Two arms swing a parcel tray through 60° and back, about once a second, and this part joins them at their hinge. One arm is driven; the other must follow without lag, or the tray twists. Datum: midway between the arms, x along the hinge, in mm.

- Arms: 8 thick, centred at x = ±48, bored 10 H7. Each has a 3 mm cross hole through its eye at mid-thickness. Their tray seats must lie in one plane.
- Bearings: polymer bushes of 10 bore in blocks that reach from x = ±53.5 to ±68.5.
- Load: up to 450 N across the hinge at the driven arm, and 8 Nm passed on to the other arm.
- End float under 1 mm. Dusty, no lubrication.

Unlubricated polymer bushes want a smooth shaft that doesn't rust, so this is 303 stainless, ground to 9.96 mm over its whole length of 146 mm. One diameter suits arms and bushes alike and lets it go through a centreless grinder.

Supported at the blocks' middles, x = ±61, the shaft bends by 450 x 109/122 x 13 mm = 5.2 Nm at the driven arm. Even with the 3 mm cross hole at its worst angle, that is about 110 MPa. The 8 Nm of torque adds up to 55 MPa of shear there.

The two cross holes at x = ±48 take pins through the arms. Drilled in one jig, they set both the arms' spacing and their common plane.

Grooves of 8 mm diameter, 0.4 mm outside the blocks, take retaining clips that limit the end float. Both ends have a 0.6 mm chamfer to lead into arms and bushes.

CAD program (FreeCAD, mm):

```python
"""Hinge shaft, drawn along Z: the hinge's x is Z here, from the same middle. Its two cross holes, drilled in one jig, space the arms and hold their seats in one plane."""

import FreeCAD as App
import Part
from FreeCAD import Vector

SIDES = (1, -1)  # left and right, or front and rear
CROSS_PIN = 3
RUNNING = 0.04  # taken off shafts that run in bushes
HINGE_D = 10
LEVER_X = 44
LEVER_T = 8
BLOCK_X = LEVER_X + LEVER_T + 1.5
BLOCK_T = 15
LEVERS = [end * (LEVER_X + LEVER_T / 2) for end in SIDES]

LEAD_IN = 0.6


def tube(outside, bore, length):
    return Part.makeCylinder(outside / 2, length).cut(Part.makeCylinder(bore / 2, length))


SHAFT_GROOVE = (8, BLOCK_X + BLOCK_T + 0.4, 1.05)  # for DIN 6799 8: diameter, place, width
SHAFT_L = 2 * (BLOCK_X + BLOCK_T + 4.5)

groove_d, at, width = SHAFT_GROOVE
shaft = Part.makeCylinder((HINGE_D - RUNNING) / 2, SHAFT_L, Vector(0, 0, -SHAFT_L / 2))
shaft = shaft.makeChamfer(LEAD_IN, [e for e in shaft.Edges if isinstance(e.Curve, Part.Circle)])
for z in (at, -at - width):
    shaft = shaft.cut(tube(HINGE_D + 1, groove_d, width).translated(Vector(0, 0, z)))
for x in LEVERS:
    shaft = shaft.cut(Part.makeCylinder(CROSS_PIN / 2, 2 * HINGE_D, Vector(0, -HINGE_D, x), Vector(0, 1, 0)))

result = shaft
Part.show(result)
```
